- Collects watery waste under suction beside a laboratory pump. The user must see the level.
- Holds at least 2.5 L when a float shuts the suction, with the liquid 31 mm under the rim.
- Datum: the bench and the bottle's axis, 96 mm from the case's wall.
- Lid: its 164 mm brim rests on the rim, 246 mm up. Its skirt is 156 mm across and 18 mm deep, with a rubber lip 158.2 mm across when free, to be bent about 0.7 mm a side.
- The case has an upright steel tongue, 40 mm wide and 2 mm thick, 83.5 mm from the axis, with its top at 241.5 mm. It carries the bottle only when the case is lifted. A rest on the case stands 71.5 mm from the axis, 111 mm up.
- Loads: 0.093 MPa from outside, so 1,800 N on the lid; when lifted, 75 N on the tongue, jolts included.
- Steam at 121 °C for 20 minutes, many times.
- 1,500 a year.

Clear polycarbonate shows the level, bears the vacuum and stands 121 °C steam, though the number of cycles has to be tested. Injection moulding gives the exact mouth that the lid's seal needs.

- **Wall:** about 3.5 mm. Hoop stress is only 0.093 x 73 / 3.5 = 1.9 MPa; buckling matters more. 2.42 E (t/D)^2.5 / (L/D) gives about 0.3 MPa, three times the load.
- **Body:** the bore widens from 129 mm to 143 mm, so the core draws upward. Up to the shut-off level it holds 3.0 L.
- **Mouth:** 157 mm, opening to 158.5 at the rim, so that the free lip enters without catching.
- **Pocket:** it opens downward under the rim and needs no slide in the mould. A 7.5 mm mouth leads the tongue into a 2.9 mm slot. Its roof is 1.5 mm above the tongue, so on the bench the bottle stands on its own foot.
- **Floor:** raised 7 mm in the middle. The bottle stands on an outer ring and doesn't rock if the floor bows.

The part in FreeCAD (millimetres):

```python
"""Bottle."""

import math

import FreeCAD as App
import Part
from FreeCAD import Vector

WALL = 3
DRAFT = 0.6
SHEET = 2
JAR_OUT, JAR_H, JAR_WALL, JAR_BOTTOM_D, JAR_TOP_D, RIM_D, RIM_H = 96, 246, 3.5, 136, 150, 164, 24
HOOK_W = 40
HOOK_OUT = 12.5
HOOK_MOUTH = 7.5


def outline(points):
    """A polygon; a third number rounds that corner."""
    corners = []
    for i, (x, y, *r) in enumerate(points):
        p = Vector(x, y, 0)
        if not r:
            corners.append((p, None, p))
            continue
        before, after = points[i - 1], points[(i + 1) % len(points)]
        a = (Vector(before[0], before[1], 0) - p).normalize()
        b = (Vector(after[0], after[1], 0) - p).normalize()
        half = a.getAngle(b) / 2
        reach = r[0] / math.tan(half)
        middle = p + (a + b).normalize() * (r[0] / math.sin(half) - r[0])
        corners.append((p + a * reach, middle, p + b * reach))
    edges = []
    for i, (start, middle, end) in enumerate(corners):
        edges.append(Part.LineSegment(corners[i - 1][2], start).toShape())
        if middle is not None:
            edges.append(Part.Arc(start, middle, end).toShape())
    return Part.Wire(edges)


def oblong(w, h, r=0, x=0, y=0):
    return [(x + i * w / 2, y + j * h / 2, r)[:3 if r else 2] for i, j in ((-1, -1), (1, -1), (1, 1), (-1, 1))]


def prism(w, h, z0, z1, r=0, x=0, taper=0):
    """An oblong at z0, drawn to z1."""
    inset = abs(z1 - z0) * math.tan(math.radians(taper))
    first = outline(oblong(w, h, r, x))
    last = outline(oblong(w - 2 * inset, h - 2 * inset, max(r - inset, 0), x))
    first.translate(Vector(0, 0, z0))
    last.translate(Vector(0, 0, z1))
    return Part.makeLoft([first, last], True, True)


def turned(points):
    """A closed outline of (diameter, z), revolved about z."""
    profile = outline([(d / 2, *rest) for d, *rest in points])
    profile.rotate(Vector(0, 0, 0), Vector(1, 0, 0), 90)
    return Part.Face(profile).revolve(Vector(0, 0, 0), Vector(0, 0, 1), 360)


step, w = JAR_H - RIM_H, 2 * JAR_WALL
bottle = turned([(0, 7), (48, 7), (52, 5), (108, 0), (JAR_BOTTOM_D, 0, 10), (JAR_TOP_D, step), (RIM_D - 0.6, step, 2), (RIM_D, JAR_H), (0, JAR_H)])
hook = JAR_OUT - HOOK_OUT  # the bottle stands on the bench, and hangs by this pocket when the case is lifted
bottle = bottle.fuse(prism(13, HOOK_W + 7.5, JAR_H, step, r=2, x=hook - 0.8, taper=DRAFT)).removeSplitter()
bottle = bottle.cut(prism(HOOK_MOUTH, HOOK_W + 3, step, step + 8, x=hook, taper=18))
bottle = bottle.cut(prism(SHEET + 0.9, HOOK_W + 1, step, JAR_H - WALL, x=hook, taper=DRAFT))
bottle = bottle.cut(turned([(0, 7 + JAR_WALL), (50, 7 + JAR_WALL), (54, 5 + JAR_WALL), (108, JAR_WALL), (JAR_BOTTOM_D - w, JAR_WALL, 6.5), (JAR_TOP_D - w, step + JAR_WALL, 2),
                            (RIM_D - w - 0.4, step + JAR_WALL), (RIM_D - w, JAR_H - 2), (RIM_D - w + 1.5, JAR_H), (0, JAR_H)]))

result = bottle.removeSplitter()
Part.show(result)
```
